Close the two ends of the passage through which a brush throws clippings up into a hopper. 600 a year; one shape for both ends is wanted.

Datum: the brush axis; x forward, z up. Overhead is a hood. Its inner face follows a 202.4 mm radius from 25° below level at the front, with a 30 mm straight lip below that, then rises rearward at 48° and turns level at z 480, ending at x −241. The passage's floor runs from x −135, z 247 through x −197, z 353 to x −241, z 357.

Sideways there is room from y 404, where the rotor's tine bars end, to y 417, where a belt pulley begins.

The complete rotor, on a 19 mm shaft, is fitted from below, along a line 18° rearward of plumb. A locking pin with an 18 mm head must pass through at x −202, z 452. The load is thrown grass.

With 13 mm of room between tine bars and pulley, and hardly any load, this is a flat sheet: 1.9 mm DC01, laser-cut. It stands at y 413 to 415, 9 mm from the tine bars. Being flat, the same piece serves both ends.

Its upper edge is the hood's inner line, so it fits up under the hood and is welded along it. The rear lower edge runs just below the passage's floor, to give that sheet something to be welded to. Behind the brush the cheek is cut away, since the clippings travel over the front.

A slot 24 mm wide runs from the axis down and out through the lower edge, 18° off plumb. The rotor goes in with its shaft complete, and the cheek never has to come off. A 22 mm hole lets the pin's 18 mm head through.

The part in CadQuery (millimetres):

```python
"""Hood cheek. The brush axis lies at x = -515, z = 229 here, and the sheet is drawn from y = 0 to 1.9."""

from math import cos, radians, sin, tan
import cadquery as cq

T15 = 1.52
T19 = 1.9
MID = 25.4
BRUSH_X = -515
BRUSH_Z = 229
SLOPE_ANGLE = 48
FRAME_N = 229.3
FRAME_UNDER = FRAME_N - MID / 2
HEAD_GAP = 2
PACKER = 12.7
HOOD_N = FRAME_UNDER - PACKER
HOOD_WRAP = 67
HOOD_LIP = 30
HOOD_TOP, HOOD_KNEE, HOOD_TAIL = 711, 80, -756
CHUTE = ((-650, 476), (-712, 582), (HOOD_TAIL, 586))
SLOT_WAY = 252
POST_TOP = 666
HEAD_PINS = ((-717, POST_TOP + HEAD_GAP + MID / 2), (-700, 471.5))


def slope(s, n, angle=SLOPE_ANGLE):
    """x and z of a point of the brush head."""
    a = radians(angle)
    return BRUSH_X - s * cos(a) + n * sin(a), BRUSH_Z + s * sin(a) + n * cos(a)


def polar(radius, angle, centre=(0, 0)):
    return centre[0] + radius * cos(radians(angle)), centre[1] + radius * sin(radians(angle))


def web(corners, t):
    """An upright plate through corners (x, z) or (x, z, radius), from y = 0 to t."""
    plate = cq.Workplane("XZ").polyline([corner[:2] for corner in corners]).close().extrude(-t)
    for x, z, *radius in corners:
        if radius:
            corner = cq.selectors.NearestToPointSelector((x, t / 2, z))
            plate = plate.edges("|Y").edges(corner).fillet(radius[0])
    return plate


def hood_line(n):
    """Corners (x, z) of the hood at n from the brush axis, before rounding: lip, wrap, knee, tail."""
    lip = slope(-HOOD_LIP, n, SLOPE_ANGLE + HOOD_WRAP)
    top = HOOD_TOP + n - HOOD_N
    knee = (top - slope(0, n)[1]) / sin(radians(SLOPE_ANGLE))
    return lip, slope(-n * tan(radians(HOOD_WRAP / 2)), n), slope(knee, n), (HOOD_TAIL, top)


def shaft_slot():
    """The way in for the rotor's shaft"""
    return (
        cq.Workplane("XZ")
        .pushPoints([polar(100, SLOT_WAY, (BRUSH_X, BRUSH_Z))])
        .slot2D(200 + 24, 24, SLOT_WAY)
        .extrude(10, both=True)
    )


def make_hood_cheek():
    lip, wrap, knee, tail = hood_line(HOOD_N - T15)
    under = [(x - 5, z - 4) for x, z in CHUTE[:2]]
    corners = [
        lip,
        (*wrap, HOOD_N - T15),
        (*knee, HOOD_KNEE - T15),
        tail,
        (HOOD_TAIL, CHUTE[2][1] - 6),
        under[1],
        under[0],
        (-600, 440),
        (-596, 370),
        (-650, 290, 60),
        (-610, 112, 100),
    ]
    pin_way = cq.Workplane("XZ").pushPoints([HEAD_PINS[0]]).circle(22 / 2).extrude(20, both=True)  # the upper pin's way in
    return web(corners, T19).cut(shaft_slot()).cut(pin_way)


result = make_hood_cheek()
```
